480 landing legs a year are needed for a 55 kg drone with four legs, each leaning outward by 20°. Measure along the leg from the body's underside.

The upper socket holds the leg from 20 to 66 mm, with an M5 bolt across at 33. A brace's fitting slides over it, centred at 312 mm, with a bolt there too. The foot's fitting takes it from 561.5 to 596.5 mm, with a bolt at 577.5. All three have 25.2 mm bores, and all bolts cross in the plane in which the leg leans. The ground acts at 613.5 mm.

The leg is also the aircraft's only spring: after a level touchdown at 1 m/s it must come back straight. Wet grass and mud.

Here the strength has to come with some give. Each leg must take up 55/4 kg at 1 m/s, or 6.9 J, by bending over the 548 mm below its socket.

A 25 x 1.5 mm tube bends at about 10 N/mm there. The side force then peaks near 420 N with the weight included, and 420 x 548 / 614 mm³ gives 375 MPa. 6061 yields at 276 and would stay bent. 7075-T6, at about 500, springs back.

The tube is sawn to 576.5 mm, which fills the space between the two fittings' floors. Three 5.1 mm holes go right across, 13, 292 and 557.5 mm from the top. They weaken the most strained sides, but none lies at the socket's mouth, where the bending is greatest. One jig drills all three in line. The tube is anodised.

The model, in build123d:

```python
"""Leg. A 1 m/s touchdown at 55 kg brings 375 MPa at the socket; the four legs stay elastic to 1.4 m/s.

z runs down the leg from the tube's top end, which lies 20 mm along the leg from the body's underside.
"""

from math import cos, radians
from build123d import *

ARM_Z = 625
BAY = 30
PLATE = 3
DECK = BAY + PLATE
LEG = 25
LEG_WALL = 1.5
LEG_SPLAY = 20
TEE_FLOOR = 17
TEE_BOLT = 36
SKID_Z = 15.5
CROSS_HOLE = 5.1
LEG_SPAN = (ARM_Z - DECK - SKID_Z) / cos(radians(LEG_SPLAY))
SOCKET_FLOOR = 20
SOCKET_BOLT = 33
BRACE_AT = 312
CUT = Mode.SUBTRACT
LEFT = (-1, 0, 0)


def drill(d, points, way, depth):
    add([Solid.make_cylinder(d / 2, depth, Plane(origin=p, z_dir=way)) for p in points], mode=CUT)


def tube(d, wall, length, holes, hole=CROSS_HOLE):
    """A tube along z, drilled right across along x."""
    with BuildPart() as piece:
        with BuildSketch():
            Circle(d / 2)
            Circle(d / 2 - wall, mode=CUT)
        extrude(amount=length)
        drill(hole, [(d, 0, z) for z in holes], LEFT, 2 * d)
    return piece.part


holes = [z - SOCKET_FLOOR for z in (SOCKET_BOLT, BRACE_AT, LEG_SPAN - TEE_BOLT)]

result = tube(LEG, LEG_WALL, LEG_SPAN - SOCKET_FLOOR - TEE_FLOOR, holes)
```
